Once the coils are in a stator slot, its 3 mm wide mouth has to be shut so that no wire can reach the rotor. Inside the slot an insulating liner turns in on both sides of the mouth; its two lips leave 4.9 mm between them, the lined slot is 12.3 mm wide just above them, and the coils begin 0.65 mm above them. Between the two coils in a slot stands a phase sheet, whose edge toward the mouth is 0.4 mm above the lips. The stack with its end plates is 186 mm long, the winding is 400 V, class F, and is later bonded with resin; with twelve slots a motor, 36,000 are needed a year.

A flat strip pushed in from the end is enough, because the lips already form a ledge on both sides. It is cut from the polyester and aramid film that class F allows, 0.4 mm thick, which leaves 0.25 mm to the coils for sliding it in. The phase sheet has no such play: its edge rests on the strip, which rubs along it on the way in, so a thicker film would not do.

The width is 10 mm. That gives 1.1 mm of play on either side in the lined slot, and even pushed fully to one side the strip still overlaps the far lip by about 1.4 mm.

It is 186 mm long, so it shuts the mouth through both end plates as well. Resin fixes it; it needs no notch or fold.

The model, in build123d:

```python
"""Slot wedge. Lies on the liner's lips and shuts the slot's mouth."""

import math
from build123d import *

STACK_L = 180
LINER_T = 0.4
FORMER_T = 3
WEDGE_W = 10
DOWN = (Align.CENTER, Align.CENTER, Align.MAX)
FLIP = (180, 0, 0)


def corners_of(length, width):
    return [(a * length / 2, b * width / 2) for a, b in ((1, 1), (-1, 1), (-1, -1), (1, -1))]


def outline(points):
    """A sketch through corners (x, y), given in order either way round; a third number rounds that corner."""
    with BuildSketch() as sketch:
        Polygon(*[p[:2] for p in points], align=None)
        for radius in sorted({p[2] for p in points if len(p) > 2}):
            spots = [p for p in points if p[2:] == (radius,)]
            fillet([v for v in sketch.vertices() if any(math.hypot(v.X - p[0], v.Y - p[1]) < 1e-5 for p in spots)], radius)
    return sketch.sketch


def drilled(diameter, depth):
    Cylinder(diameter / 2, depth, align=DOWN, mode=Mode.SUBTRACT)


def on_front(z, spots):
    return Locations(*[Location((x, y, z), FLIP) for x, y in spots])


WEDGE = corners_of(WEDGE_W, STACK_L + 2 * FORMER_T)
corners = WEDGE
holes = []
thickness = LINER_T

with BuildPart() as piece:
    extrude(outline(corners), thickness)
    for x, y, diameter in holes:
        with on_front(0, [(x, y)]):
            drilled(diameter, thickness)

result = piece.part
```
